A 2.5 kg drone stands on four of these, so the yearly need is 800. Crews must be able to change one in the field with a hex key.

Take the motor mount's centre on the arm's axis as datum, x outward and z up. The ground is at z = −107. The leg fixes to the mount's flat, upright side face, which spans x = −27 to 25 and z = −10.5 to 9.5. That face has two M3 threads, at x = −7 and x = 3, both at z = −3.5. A separate keeper strip spreads the screws' heads.

Design for one foot touching first: 75 N upward, together with 30 N sideways, square to the mount's face. Keep it light, for every gram is lifted all night.

A flat face and two screws suit a flat leg, so I cut it by laser from 3 mm plate. There is nothing to bend and a spare packs flat.

It is about 30 mm wide at the root and tapers to 5.5 at the foot, as the bending moment does. Five holes, from 14 mm down to 5, take out about 2 g.

The sideways load governs, because it bends the plate across its thin direction. The weakest section is at the 14 mm hole, 93 mm above the foot, where 13.2 mm of width remains. There 30 N × 93 mm over 19.8 mm³ gives 141 MPa. 7075-T6 bears that with a margin of about three.

The two screw holes are 3.2 mm. All outer corners are rounded to 1.1 mm, and the top edge has a small shoulder at its inner end.

The part in CadQuery (millimetres):

```python
"""Leg. Flat, with x as on the mount and y up from the arm's axis."""

import cadquery as cq

AXIS_Z = 107  # height of the tubes' axes
LEG_SCREWS_X, LEG_SCREW_Z = (-7, 3), -3.5
LEG_T = 3
LEG_INNER, LEG_OUTER, LEG_TIP = -21, 9.5, 5.5
LEG_STEP = (-13.5, -3)  # the shoulder in the leg's top edge
LEG_HOLES = [(-14, 14), (-30, 6), (-43, 6), (-56, 5.5), (-69, 5)]  # height and diameter, on the leg's middle line

leg = (
    cq.Workplane("XY")
    .polyline([
        (LEG_INNER, -AXIS_Z),
        (LEG_INNER + LEG_TIP, -AXIS_Z),
        (LEG_OUTER, 0),
        (LEG_STEP[0], 0),
        LEG_STEP,
        (LEG_INNER, LEG_STEP[1]),
    ])
    .close()
    .extrude(LEG_T / 2, both=True)
    .edges("|Z")
    .fillet(1.1)
)
for y, d in LEG_HOLES:
    outer = LEG_OUTER + (LEG_OUTER - LEG_INNER - LEG_TIP) * y / AXIS_Z
    leg = (
        leg.faces(">Z")
        .workplane(origin=(0, 0, 0))
        .pushPoints([((LEG_INNER + outer) / 2, y)])
        .hole(d)
    )
leg = (
    leg.faces(">Z")
    .workplane(origin=(0, 0, 0))
    .pushPoints([(x, LEG_SCREW_Z) for x in LEG_SCREWS_X])
    .hole(2 * 1.6)
)

result = leg
```
